- One layer of a 40 mm long rotor core that carries ten magnets and returns their field. A motor holds 80; the yearly need is 400,000.
- Magnets: 10.2 mm wide with flat backs, every 36°. The backs lie 16.93 mm from the axis, including 0.03 mm of adhesive. Each must be located sideways.
- Shaft: 22.04 mm across, with one lengthwise groove 5 mm wide whose floor is 9.8 mm from the axis.
- Torque: 7.2 N m at peak over the whole core, both ways.
- The field in the core turns with it and hardly changes.
- Speed to 4,000 rpm.

Because the field in the rotor is nearly steady, losses are small and a thicker, cheaper sheet will do than a stator needs: M400-50A, 0.5 mm. At 400,000 a year it comes from a progressive die.

The outline has ten flats, 16.9 mm from the axis and 10.3 mm wide, which leave the magnets 0.05 mm a side. Between them stand ribs 0.7 mm high, about 0.65 mm wide at the root and 1.1 mm at the top. They locate the magnets during bonding and take torque from their sides. Low ribs carry little field from one magnet to the next.

The bore is 22 mm, a press of 0.04 mm on the shaft. A tab 4.9 mm wide reaches in to 10 mm from the axis, 0.2 mm clear of the groove's floor. If the press slipped, each tab would carry 7,200 / 10.5 / 80 = 9 N. The 5.9 mm of steel between flat and bore is enough for half a magnet's flux.

The part in OpenSCAD (millimetres):

```openscad
// Rotor lamination.

$fn = 96;
eps = 0.01;

TAB_W = 4.9;
TAB_TIP = 10;
CORE_SEAT_D = 22;
CORE_SHEET = 0.5;
POLES = 10;
CORE_FLAT = 16.9;
MAGNET_W = 10.2;
CORE_RIB_H = 0.7;
RIB_R = 0.2;

function turned(p, angle) = [
    p[0] * cos(angle) - p[1] * sin(angle),
    p[0] * sin(angle) + p[1] * cos(angle)
];

// The points, repeated evenly about the axis.
function around(points, count = 4) =
    [for (k = [0 : count - 1]) for (p = points) turned(p, 360 * k / count)];

// A flat for each magnet, and a rib between two magnets.
module rotor_outline() {
    side = MAGNET_W / 2 + 0.05;
    offset(r = RIB_R) offset(delta = -RIB_R)
        polygon(around([
            [CORE_FLAT + CORE_RIB_H, -side],
            [CORE_FLAT, -side],
            [CORE_FLAT, side],
            [CORE_FLAT + CORE_RIB_H, side]
        ], POLES));
}

module lamination() {
    linear_extrude(height = CORE_SHEET) {
        difference() {
            rotor_outline();
            circle(d = CORE_SEAT_D);
        }
        translate([-TAB_TIP - 1, 0])
            square([2, TAB_W], center = true);
    }
}

lamination();
```
